This part sits under the deck of a bait boat, below the carrying handle, and spreads the handle's pull into a 2.3 mm ABS skin. It also carries a circuit board.

Datum: midway between the handle screws, y toward the bow.

- Handle: two M5 screws at y -64 and +64.
- Lift: 80 N, with the centre of gravity at y +123.
- Antenna: M6 stem at y +96.
- Board: four M3 standoffs, holes 4.2, at x ±18, y ±31.
- Hopper wells to each side: their inner walls leave 46 each way from the centreline, back from y +67. Ahead of that, 75 each way is free.
- Hatch coaming: begins at y +118.

The space is damp but not flooded. Make 300 a year.

Because the centre of gravity lies ahead of both screws, the handle levers on the deck. The fore screw pulls with 80 x (123 + 64) / 128 = 117 N, while the aft end presses down with 37 N. The strip is therefore shaped for its fore end.

It is 48 wide at the aft screw, widens to 84 near the fore screw, which almost reaches the wells' stiff walls, and ends 120 wide at y +111, close to the coaming. The pull then reaches folds in the shell instead of a small patch of flat skin.

Aluminium 5052, 2 mm thick, is stiff for its weight, resists fresh water and is soft enough for the clinched standoffs. It is laser-cut flat and tumbled to remove sharp edges.

The handle holes are 5.5 and the antenna hole 6.5. R6 corners keep the outline from digging into the deck.

The model, in CadQuery:

```python
"""Backing strip. Spreads the fore screw's pull to the wells' walls and the coaming, and carries the lamp board."""

import cadquery as cq

SIDES = (1, -1)  # starboard, port
M5_CLEAR = 5.5
HANDLE = -109  # along the spine, from its end
HANDLE_PITCH = 128
BACKING, BACKING_T = [(24, -75), (24, 30), (42, 50), (42, 68), (60, 78), (60, 111)], 2  # half outline about the handle's middle: it ends 7 short of the coaming
STANDOFF_D = 4.2
BOARD_HOLES = [(i * 18, j * 31) for i in SIDES for j in SIDES]
ANTENNA = -13  # along the spine, from its end
ANTENNA_HOLE = 6.5


def mirrored(half):
    return half + [(-x, y) for x, y in half[::-1]]


def backing_holes():
    """Places and sizes: the handle's screws, the antenna's stem and the lamp board's standoffs."""
    return [((0, s * HANDLE_PITCH / 2), M5_CLEAR) for s in SIDES] + [((0, ANTENNA - HANDLE), ANTENNA_HOLE)] + [(place, STANDOFF_D) for place in BOARD_HOLES]


strip = cq.Workplane("XY").polyline(mirrored(BACKING)).close().extrude(BACKING_T).edges("|Z").fillet(6)
for place, d in backing_holes():
    strip = strip.faces(">Z").workplane(origin=(0, 0, 0)).pushPoints([place]).hole(d)

result = strip
```
